- Carries the swinging stop pawl of a robot's turning axis, and must come out from above, with the pawl, after a crash.
- The pawl is 40 mm thick with a 30.5 mm hole, and has a 2 mm washer on each side.
- The pin lies in two round-bottomed troughs, 31 mm wide and open at the top, one on each side of a 46 mm slot. From end to end they leave 94 mm.
- In each trough's floor is an M6 thread, 35 mm from the pawl's middle.
- Worst load: the pawl presses with 58 kN, sideways and a little down, so the troughs take it and the threads don't.
- Indoors; 400 a year.

A plain bar, 30 mm across and 90 mm long, fills the troughs with 2 mm to spare at each end. It is turned from 42CrMo4.

The load decides the steel. Each end bears over 22 mm, so the supports' middles are 68 mm apart and the pawl spreads its 58 kN over 40. The moment is 29 kN × (34 - 10) mm = 700 N m, or about 262 MPa in a 30 mm bar. Mild steel would yield at that.

Two M6 screws only keep the pin from lifting or turning. Their cross holes are 7 mm, so the screws stay free of the load, and lie 10 mm from each end, inside the troughs where the bending is small. Counterbores 12 mm wide and 7 deep sink the heads. There is no press fit and no head on the pin: with two screws undone, it lifts out.

CAD program (OpenSCAD, mm):

```openscad
// Pawl pin.

$fn = 96;

LEAD_IN = 1;
PAWL_PIN_D = 30;
PAWL_PIN_L = 90;
SPOT_D = 12;
SPOT_DEPTH = 7;
DRILL_D = 7;
PAWL_PIN_SCREWS = [10, PAWL_PIN_L - 10];  // heights of the cross holes
eps = 0.01;

// The pin with a lead-in on each end
module pin() {
    r = PAWL_PIN_D / 2;
    rotate_extrude()
        polygon([
            [0, 0],
            [r - LEAD_IN, 0],
            [r, LEAD_IN],
            [r, PAWL_PIN_L - LEAD_IN],
            [r - LEAD_IN, PAWL_PIN_L],
            [0, PAWL_PIN_L]
        ]);
}

// A through hole with a spot face; z points out of the metal
module screw_hole() {
    translate([0, 0, -SPOT_DEPTH])
        cylinder(d = SPOT_D, h = SPOT_DEPTH + eps);
    translate([0, 0, -PAWL_PIN_D - eps])
        cylinder(d = DRILL_D, h = PAWL_PIN_D - SPOT_DEPTH + 2 * eps);
}

difference() {
    pin();
    for (z = PAWL_PIN_SCREWS)
        translate([0, PAWL_PIN_D / 2, z])
            rotate([-90, 0, 0])
                screw_hole();
}
```
